The front cover needs a nameplate that also frames the start button. Datum: the button's axis on the cover's flat front face.

The button is a panel switch with an M16 body. It passes through the nameplate and then through a 16.3 mm hole in the 3 mm cover. Its 18 mm head bears on the nameplate, and a nut pulls up behind the cover; the threaded body is 28 mm long. A finger presses with up to 4 N.

The name is 90 mm long and 8 mm high, and reads toward the button from its left, level with the axis. To the right, the cover's flat face ends 15 mm from the axis, where its corner begins to curve.

The plate must not turn when the nut is tightened. 150 a year.

The outline is free and the number small, so I laser-cut it from 5 mm acrylic sheet. The process asks only for through cuts and gives a clean edge without a mould.

A 30 mm disc surrounds the switch. It shows a 6 mm ring around the 18 mm head and ends just where the cover starts to curve. From it a bar, 14 mm high, runs to 118 mm left of the axis. Outside the disc about 104 mm of it is free, which holds the 90 mm name with a margin.

The hole is 16.3 mm, the same as the cover's, so the switch lines the two up. Plate and cover together are 8 mm thick, leaving 20 mm of thread for the nut.

The nut clamps the disc, but a round hole would let the bar swing. Tape behind the plate holds it level.

The part in FreeCAD (millimetres):

```python
"""Badge."""

import math

import FreeCAD as App
import Part
from FreeCAD import Vector

BUTTON_D = 16
BADGE_L, BADGE_W, BADGE_D, BADGE_T = 118, 14, 30, 5

# the straight sides end where they meet the disc
r, w = BADGE_D / 2, BADGE_W / 2
x = -math.sqrt(r**2 - w**2)

sides = Part.makePolygon([Vector(x, w, 0), Vector(-BADGE_L, w, 0), Vector(-BADGE_L, -w, 0), Vector(x, -w, 0)])
disc = Part.Arc(Vector(x, -w, 0), Vector(r, 0, 0), Vector(x, w, 0)).toShape()
badge = Part.Face(Part.Wire(sides.Edges + [disc])).extrude(Vector(0, 0, BADGE_T))

# round the two corners at the far end
corners = [
    e for e in badge.Edges
    if abs(e.CenterOfMass.x + BADGE_L) < 0.01 and abs(e.CenterOfMass.z - BADGE_T / 2) < 0.01
]
badge = badge.makeFillet(2, corners)

badge = badge.cut(Part.makeCylinder((BUTTON_D + 0.3) / 2, BADGE_T + 2, Vector(0, 0, -1)))

result = badge
Part.show(result)
```
